A robot's forearm hangs in a fork: a gear carries one side, and this hollow stub the other. The gear alone must locate the joint along its axis; the stub only supports it.

Measure from the seat on the outside of the fork's prong, inward positive. The seat is Ø100, with six M5 threads on an 87 circle. The prong is 7 thick and has a Ø74 bore. A sealed ball bearing, 70 × 90 × 10, lies from 10 to 20, with its outer ring pressed into the elbow. The stub goes in last, from outside, through the prong into the bearing.

A harness passes through the middle and twists by up to 130°; it wants at least 60 clear, without sharp edges.

The joint's crash stop lies in the bearing's plane and can put 15 kN on the stub, once. In service the stop gives at most 3 kN. Needed: 400 a year.

Only the gear may locate the joint along its axis, so the stub must not fight it. The journal is 69.97, on which the bearing's inner ring slides, and the shoulder stops 0.5 short of the ring. The neck is 73.7 in the 74 bore. The bearing thus centres the stub first, and then the six M5 clamp its Ø98 flange, 5 thick.

A bore of 62 passes the harness, with both ends chamfered. That leaves a journal wall of 4 mm. In the crash its shear is about 2 × 15,000 / 826 mm² = 36 MPa, which 7075-T6 carries easily at a third of steel's weight.

It is turned from bar. Journal, neck and flange seat are cut in one chucking, which keeps them concentric and square; the flange is then drilled.

CAD program (build123d, mm):

```python
"""J3 stub."""

from collections import namedtuple
from math import cos, hypot, radians, sin
from build123d import *

STOCK = 2  # machining stock
LEAD = 0.5  # lead-in chamfers
SLIDE = 0.03
END_PLAY = 0.5  # a support bearing's inner ring slides on its stub, so only the gear's own bearing locates a joint along its axis
FLOAT = 0.3  # round a stub's neck: the bearing centres the stub before its screws are tightened
PITCH = {3: 0.5, 4: 0.7, 5: 0.8, 6: 1, 8: 1.25, 10: 1.5}
CLEAR = {3: 3.4, 4: 4.5, 5: 5.5, 6: 6.6, 8: 9, 10: 11}
NICK = 0.8  # depth of a 90 degree index line
Bolts = namedtuple("Bolts", "circle count size start", defaults=[0])
BEARINGS = {"6822": (110, 140, 16), "6814": (70, 90, 10), "6811": (55, 72, 9), "6800": (10, 19, 5), "688": (8, 16, 5)}
Stub = namedtuple("Stub", "bearing neck neck_length flange flange_thick bore bolts")
J3_STUB = Stub("6814", 74, 10, 98, 5, 62, Bolts(87, 6, 5))
ADD = Mode.ADD
CUT = Mode.SUBTRACT
ON_FLOOR = (Align.CENTER, Align.CENTER, Align.MIN)
ORIGIN = Location()


def ring(place, diameter, count, start=0, z=0):
    """Places on a bolt circle."""
    return [place * Rot(0, 0, start + 360 * k / count) * Pos(diameter / 2, 0, z) for k in range(count)]


def bolt_circle(place, bolts, z=0):
    return ring(place, bolts.circle, bolts.count, bolts.start, z)


def disc(places, diameter, z0, z1, mode=ADD):
    """A round boss or hole from z0 to z1 at each place."""
    with Locations(*[p * Pos(0, 0, z0) for p in (places if isinstance(places, list) else [places])]):
        Cylinder(diameter / 2, z1 - z0, align=ON_FLOOR, mode=mode)


def block(xs, ys, zs, mode=ADD, place=ORIGIN):
    with Locations(place * Pos(sum(xs) / 2, sum(ys) / 2, sum(zs) / 2)):
        Box(abs(xs[1] - xs[0]), abs(ys[1] - ys[0]), abs(zs[1] - zs[0]), mode=mode)


def path(points):
    """A closed sketch. A corner is (u, v); ("arc", u, v) is a point that the way to the next corner bends through."""
    edges, last, through = [], points[0], None
    for point in [*points[1:], points[0]]:
        if point[0] == "arc":
            through = point[1:]
            continue
        edges.append(Edge.make_three_point_arc(last, through, point) if through else Edge.make_line(last, point))
        last, through = point, None
    return Face(Wire(edges))


def turn(profile, mode=ADD, place=ORIGIN):
    """Revolves (radius, height) points about the place's z axis."""
    revolve(place * (Plane.XZ * path(profile)), Axis(place.position, Plane(place).z_dir), mode=mode)


def polar(radius, angle, u=0, v=0):
    return (u + radius * cos(radians(angle)), v + radius * sin(radians(angle)))


def pocket_shape(width, length=20):
    """Round at the screw, open toward +x."""
    return path([(0, width / 2), ("arc", -width / 2, 0), (0, -width / 2), (length, -width / 2), (length, width / 2)])


Flat = namedtuple("Flat", "note place xs ys depth walls", defaults=[""])  # a face at z = 0; walls: the limits that stand, as "x0 y1"
Seat = namedtuple("Seat", "note place d depth raw kind island", defaults=["", 0])  # a round recess over z = 0, round a cored hole; kind: "fit", "bore" (a fit, through), "through" or "back"
Holes = namedtuple("Holes", "note places d depth kind", defaults=["through"])  # down from z = 0; kind: "through", "ream", "blind", "sink", "tap" or "tap through"
Pockets = namedtuple("Pockets", "note places width depth")  # round a screw's head, open to the rim
Slot = namedtuple("Slot", "note place length width depth radius", defaults=[0])  # down from z = 0, along x; with a radius it runs round z, and its length is an angle
Flank = namedtuple("Flank", "note place length depth")  # an upright face along x, down from z = 0; its stock lies on +y
Nick = namedtuple("Nick", "note place length")  # an index line along x, open at both ends


def drilled_depth(holes):
    return holes.depth + 3 * PITCH[holes.d]


def slot_shape(slot):
    half, r, end = slot.width / 2, slot.radius, slot.length
    if not r:
        return path([(0, half), ("arc", -half, 0), (0, -half), (end, -half), ("arc", end + half, 0), (end, half)])
    return path([(r - half, 0), ("arc", r, -half), (r + half, 0), ("arc", *polar(r + half, end / 2)), polar(r + half, end), ("arc", *polar(half, end + 90, *polar(r, end))), polar(r - half, end), ("arc", *polar(r - half, end / 2))])


def machine(cuts):
    """Cuts the features from the piece that is being built."""
    for cut in cuts:
        if isinstance(cut, Flat):
            block(cut.xs, cut.ys, (0, cut.depth), CUT, cut.place)
        elif isinstance(cut, Seat):
            r, below = cut.d / 2, -STOCK * (cut.kind in ("bore", "through"))
            mouth = [(r, cut.depth - LEAD), (r + LEAD + 0.2, cut.depth + 0.2)] if cut.kind in ("fit", "bore") else [(r, cut.depth)]
            turn([(cut.island / 2, below), (r, below), *mouth, (cut.island / 2, mouth[-1][1])], CUT, cut.place)
        elif isinstance(cut, Pockets):
            extrude([p * pocket_shape(cut.width) for p in cut.places], cut.depth, dir=Plane(cut.places[0]).z_dir, mode=CUT)
        elif isinstance(cut, Slot):
            extrude(cut.place * Pos(0, 0, 1) * slot_shape(cut), cut.depth + 1, dir=-Plane(cut.place).z_dir, mode=CUT)
        elif isinstance(cut, Flank):
            block((-cut.length / 2, cut.length / 2), (0, STOCK + 1), (-cut.depth, STOCK + 1), CUT, cut.place)
        elif isinstance(cut, Nick):
            extrude(cut.place * (Plane.YZ * path([(0, -NICK), (NICK + 1, 1), (-NICK - 1, 1)])), cut.length, dir=Plane(cut.place).x_dir, mode=CUT)
        else:
            disc(cut.places, cut.d, -cut.depth - 2 * (cut.kind in ("through", "ream", "tap through")), 1, CUT)
            if cut.kind == "tap":
                disc(cut.places, cut.d - PITCH[cut.d], -drilled_depth(cut), 0, CUT)


def clearance(note, place, bolts, depth):
    return Holes(note, bolt_circle(place, bolts), CLEAR[bolts.size], depth)


def chamfered(points, corners, size=LEAD):
    """A profile with the corners of these numbers broken."""
    out = []
    for k, p in enumerate(points):
        toward = lambda q: tuple(a + (b - a) * size / hypot(q[0] - p[0], q[1] - p[1]) for a, b in zip(p, q))
        out += [toward(points[k - 1]), toward(points[(k + 1) % len(points)])] if k in corners else [p]
    return out


def stub_profile(stub):
    """z = 0 is the flange's seat; the journal points to -z."""
    journal, _, width = BEARINGS[stub.bearing]
    shoulder = END_PLAY - stub.neck_length
    tip, neck, bore = -stub.neck_length - width, (stub.neck - FLOAT) / 2, stub.bore / 2
    return chamfered([(bore, tip), ((journal - SLIDE) / 2, tip), ((journal - SLIDE) / 2, shoulder), (neck, shoulder), (neck, 0), (stub.flange / 2, 0),
                      (stub.flange / 2, stub.flange_thick), (bore, stub.flange_thick)], (0, 1, 3, 6, 7))


def stub_cuts(stub):
    return [clearance("flange screws", Pos(0, 0, stub.flange_thick), stub.bolts, stub.flange_thick)]


profile = stub_profile(J3_STUB)
cuts = stub_cuts(J3_STUB)

with BuildPart() as piece:
    turn(profile)
    machine(cuts)

result = piece.part
```
